Our drone motor is an outrunner whose can turns with the rotor. Hot air leaves through the can's top, and we need a part on that face that draws it out and throws it clear.

Datum is the can's flat top face and the motor axis. The can is 140 mm across. A hub about 100 mm across rises through the middle, 20 mm high. Nine air outlets, each 11 mm radially by 28 mm, lie on a radius of 58 mm. Three M3 threads, 6 mm deep, lie on a radius of 59 mm, 120 degrees apart and midway between outlets. The blades' roots pass 21 mm above the face.

It spins at up to 2,500 rpm, outdoors in rain and dust. Half the motors turn each way, and one part must serve both. We need 3,200 a year.

One part has to pump in both directions, so the vanes are straight and radial; curved ones would suit one hand only. There are 21 at 15 degree steps, with the three screw bosses in the remaining places. Each runs from radius 54.5 to 71.5 mm, across the outer part of the outlets and past the can's edge.

At 3,200 a year I mould it in glass-filled nylon. A 2.5 mm lid, 152 mm across, closes the vanes from above, so nearly all the air leaves outward. Its 102 mm opening clears the hub by about 1 mm. Vanes and bosses reach down to the can's face, and the whole stands 11 mm high, 10 below the blades' roots.

All vanes hang from the lid and narrow by 1 degree a side, so they lie in one half of the mould and draw straight out. Spin is no worry: at 2,500 rpm the rim moves at 20 m/s, and 1,360 kg/m³ x 20² gives about 0.5 MPa of hoop stress.

The part in build123d (millimetres):

```python
"""Fan ring. The motor's axis is z, and the can's top face lies at z = 66, not at 0."""

import math
from build123d import *

CAN_TOP = 66
FAN_D, FAN_TOP, FAN_VANES, FAN_SCREW_R = 152, 77, 24, 59
MOULD_DRAFT = 1.0
UP = (Align.CENTER, Align.CENTER, Align.MIN)
Z = Vector(0, 0, 1)


def sin(degrees):
    return math.sin(math.radians(degrees))


def cos(degrees):
    return math.cos(math.radians(degrees))


def tan(degrees):
    return math.tan(math.radians(degrees))


def polar(radius, degrees):
    return radius * cos(degrees), radius * sin(degrees)


def at(point, z_dir=Z, x_dir=None):
    return Location(Plane(origin=point, z_dir=z_dir, x_dir=x_dir))


def outline(points, plane=Plane.XY):
    """A face through (u, v) or (u, v, corner radius)."""
    with BuildSketch() as sketch:
        Polygon(*[p[:2] for p in points], align=None)
        for radius in {p[2] for p in points if len(p) > 2}:
            corners = [Vector(p[:2]) for p in points if p[2:] == (radius,)]
            fillet([v for v in sketch.vertices() if any((Vector(v) - c).length < 1e-4 for c in corners)], radius)
    face = sketch.face()
    return plane * (face if face.normal_at().Z > 0 else -face)


def turned(profile, axis=Axis.Z, mode=Mode.ADD):
    """Revolves (radius, z) about Z, or (x, radius) about X."""
    revolve(outline(profile, Plane.XZ), axis, mode=mode)


def pegs(points, along, d, length, draft=MOULD_DRAFT, mode=Mode.ADD):
    """Bosses or core pins, d across at the points, that widen on their way by the draft."""
    with Locations(*[at(point, along) for point in points]):
        Cone(d / 2, d / 2 + length * tan(draft), length, align=UP, mode=mode)


def rounded(plane, width, height, radius):
    return outline([(i * width / 2, j * height / 2, radius) for i, j in ((1, 1), (-1, 1), (-1, -1), (1, -1))], plane)


def pads(places, width, height, radius, length, draft=MOULD_DRAFT, mode=Mode.ADD):
    """Rounded rectangles at the places, which narrow on their way by the draft."""
    with BuildPart() as one:
        extrude(rounded(Plane.XY, width, height, radius), amount=length, dir=Z, taper=draft)
    with Locations(*places):
        add(one.part, mode=mode)


def spokes(radius, angles, z, along=Z):
    """Places round the z axis, with their x pointing outward."""
    return [at((*polar(radius, a), z), along, (*polar(1, a), 0)) for a in angles]


def level(points, z):
    return [(x, y, z) for x, y in points]


FAN_SCREWS = [polar(FAN_SCREW_R, a) for a in (90, 210, 330)]
FAN_LID = 2.5

with BuildPart() as fan:
    turned([(51, FAN_TOP - FAN_LID), (FAN_D / 2, FAN_TOP - FAN_LID), (FAN_D / 2 - 0.1, FAN_TOP - 1.2), (FAN_D / 2 - 3, FAN_TOP), (51.1, FAN_TOP)])
    vanes = [a for a in range(0, 360, 360 // FAN_VANES) if a % 120 != 90]
    pads(spokes(63, vanes, FAN_TOP - 2, -Z), 17, 2, 0.8, FAN_TOP - 2 - CAN_TOP)
    pegs(level(FAN_SCREWS, CAN_TOP), Z, 7.5, FAN_TOP - 2 - CAN_TOP)
    pegs(level(FAN_SCREWS, CAN_TOP), Z, 3.4, FAN_TOP - CAN_TOP, 0.5, Mode.SUBTRACT)

result = fan.part
```
